A toy excavator's boom swings in a slot, and this piece closes the slot's far side. Take the swivel axis at the house's underside as datum. The inner face lies 24.5 mm to the side of the axis and is glued to a web that reaches from 16 mm behind to 8.5 ahead, and 26 up. Two 6 mm dowels stand 10 mm out of the web, at 10.5 behind and 8 up, and at 2 ahead and 12 up. The boom's pivot is 20 ahead and 12 up. A 15 mm round collar on it turns with the boom and lies between 1.6 and 9.7 mm outward of the inner face. It needs steadying sideways, and a 3 mm key must reach the screw in its middle. With the house facing straight ahead, nothing may stand more than 43.3 mm to the side of the axis, to keep within the toy's width. Quantity: 2,000 a year.

It has to guide the boom and its collar and still let the key in, so one through hole does most of the work. At 15.5 mm it leaves the collar 0.25 mm all round, and at least 4.2 mm of wood stands between the hole and the outline.

The piece is 18 mm thick, which puts its outer face 42.5 mm from the axis. The collar then lies more than 8 mm below that face, out of the way of fingers. The dowel holes are 10.5 mm deep, with half a millimetre for glue, and don't show outside.

I rout it from rosewood, 48 mm long and 26 mm high, so that it covers the web and runs on past the boom's foot. The front corners have 10 mm radii. Only the outer edges are eased; the inner face keeps its full width for glue.

The model, in OpenSCAD:

```openscad
/*
House side, lying on its inner face: x runs ahead from the swivel axis, y up from the house's underside,
and z outward from the inner face, which is 24.5 mm to the side of the axis.
*/

$fn = 96;

EASE = 1; // edge radius of the small boards
DOWEL_D = 6;
HOUSE_DOWEL_IN = 10;
GLUE_ROOM = 0.5; // under the end of a pin in a blind hole
COLLAR_D = 15;
SIDE_T = 18;
BLOCK_H = 26;
BLOCK_BACK = -16;
BLOCK = [[BLOCK_BACK, 0, 3], [32, 0, 10], [32, BLOCK_H, 10], [BLOCK_BACK, BLOCK_H, 2]];
FOOT_PIN = [20, 12];
HOUSE_DOWEL = [-10.5, 8];
WEB_DOWEL = [2, 12];
COLLAR_HOLE = COLLAR_D + 0.5; // in the far side: it steadies the foot's collar and lets the key in
eps = 0.01;

// A round post that stands on z = 0, with its top edge eased.
module corner_post(radius, thickness) {
    rotate_extrude()
        polygon([
            [0, 0],
            [radius, 0],
            for (a = [0 : 360 / $fn : 90])
                [radius - EASE + EASE * cos(a), thickness - EASE + EASE * sin(a)],
            [0, thickness]
        ]);
}

// A board that lies on z = 0, inside a rectangle that has a radius at each corner.
module board(corners, thickness) {
    middle = (corners[0] + corners[2]) / 2;
    hull()
        for (corner = corners) {
            radius = corner[2];
            translate([
                corner[0] + sign(middle[0] - corner[0]) * radius,
                corner[1] + sign(middle[1] - corner[1]) * radius,
                0
            ])
                corner_post(radius, thickness);
        }
}

module side() {
    difference() {
        board(BLOCK, SIDE_T);

        translate([FOOT_PIN[0], FOOT_PIN[1], -eps])
            cylinder(d = COLLAR_HOLE, h = SIDE_T + 2 * eps);

        for (p = [HOUSE_DOWEL, WEB_DOWEL])
            translate([p[0], p[1], -eps])
                cylinder(d = DOWEL_D, h = HOUSE_DOWEL_IN + GLUE_ROOM + eps);
    }
}

side();
```
